- Five wires leave a fan's exhaust hood through a notch in its wall. This part closes the notch round them, so that damp air stays away from the electronics outside.
- Datum: the flat carrier on which the hood stands.
- Hood: inner radius 33 mm, wall 2 mm, ceiling at 7.5 mm.
- Notch: open at the bottom, 15 mm wide there and 14.4 mm at its top, 6.2 mm up.
- A rim on the carrier, 1.5 mm high and up to radius 32.9 mm, runs inside the hood's wall past the notch.
- Wires: 1.2 mm over the insulation, in a level row at 2.5 mm pitch, 4.2 mm up, square to the wall at its middle.
- The hood is lowered over the part in assembly.
- Slight air pressure inside, warm and damp; fan vibration.
- One per robot, 60,000 a year.

A seal that is closed by lowering the hood has to be soft and tapered. I mould it in EPDM, which stands warm, damp air. The body has the notch's shape but is 0.3 mm larger at the sides and top, so the hood squeezes it as it comes down. The notch's taper does the wedging.

The body passes through the wall and stands out 1 mm beyond it. Inside, a flange 17.4 mm wide laps the wall on both sides of the notch and above it. The air pressure pushes this flange against the wall, and it can't be pulled out by the leads. It begins above the carrier's rim, and the foot below it bears against that rim, so the part can't slip inward either.

Five holes of 1.2 mm fit the wires without play, and the squeeze closes the rubber on them. The flat back is the parting face, except under the flange: there the mould's back half has a step, 1.5 mm high and up to 2.5 mm deep, that shapes the inner face of the foot. Straight pins core the holes.

CAD program (FreeCAD, mm):

```python
"""Lead grommet. Fills the hood's notch round the fan's five wires, drawn unsqueezed; its flange bears inside the hood, and its foot against the carrier's spigot. The wires lie along z, which starts at the flat back and points out of the hood; y is up, from 0 at the carrier."""

import math
import FreeCAD as App
import Part
from FreeCAD import Vector

WALL = 2
DRAFT = 1
RIB_DRAFT = 0.6
FIT = 0.2  # play on the diameter where a moulding sits in another
WELL_R = 33
CARRIER_Z = 58
SHEET = 1.5
CARRIER_TOP = CARRIER_Z + WALL
HOOD_TOP = 69.3
FAN_LEAD_Z, FAN_LEAD_W, FAN_LEAD_TOP, FAN_WIRE, GROMMET_SQUEEZE = 64.2, 15, 66.2, 1.2, 0.3
GROMMET_X = 2.6 - WELL_R  # its flat back
JST = {"XH": (2.5, 4.9, 5.8, 7, 9.8, 0.5)}
HEADERS = {"fan": ("XH", 5, (-44.5, 0), 90)}
UP = Vector(0, 1, 0)
WELL_CENTRE = Vector(0, 0, GROMMET_X)


def lean(height, angle=DRAFT):
    return abs(height) * math.tan(math.radians(angle))


def post(d, height, angle=RIB_DRAFT):
    """A round post about the well's axis, d across at the carrier, narrowing upward."""
    return Part.makeCone(d / 2, d / 2 - lean(height, angle), height, WELL_CENTRE, UP)


def rib(x0, x1, z0, z1, y0, y1, angle=RIB_DRAFT):
    """A rib or block of that plan at y0, narrowing toward y1."""
    inset = lean(y1 - y0, angle)
    return Part.makeWedge(x0, y0, z0, z0 + inset, x0 + inset, x1, y1, z1, z1 - inset, x1 - inset)


def washer(inner_r, outer_r, thickness):
    outer = Part.makeCylinder(outer_r, thickness, WELL_CENTRE, UP)
    return outer.cut(Part.makeCylinder(inner_r, thickness, WELL_CENTRE, UP))


def fan_lead_way(grown=0):
    """The notch in the exhaust hood for the fan's grommet."""
    wall_z = GROMMET_X + WELL_R
    half_w = FAN_LEAD_W / 2 + grown
    return rib(-half_w, half_w, wall_z - 2, wall_z + 5, 0, FAN_LEAD_TOP + grown - CARRIER_TOP, 3)


flange_x, spigot_top = FAN_LEAD_W / 2 + 1.2, SHEET
hood_height = HOOD_TOP - CARRIER_TOP

plug = fan_lead_way(GROMMET_SQUEEZE).common(washer(WELL_R - 0.1, WELL_R + 3, hood_height))
flange = rib(-flange_x, flange_x, 0, GROMMET_X + WELL_R + 1, spigot_top, hood_height - WALL + FIT, DRAFT)
flange = flange.common(post(2 * WELL_R, hood_height))
grommet = plug.fuse(flange).removeSplitter()

pitch, wires = JST["XH"][0], HEADERS["fan"][1]
holes = [
    Part.makeCylinder(FAN_WIRE / 2, 2 * FAN_LEAD_W, Vector((i - (wires - 1) / 2) * pitch, FAN_LEAD_Z - CARRIER_TOP, -FAN_LEAD_W))
    for i in range(wires)
]
grommet = grommet.cut(holes)

result = grommet
Part.show(result)
```
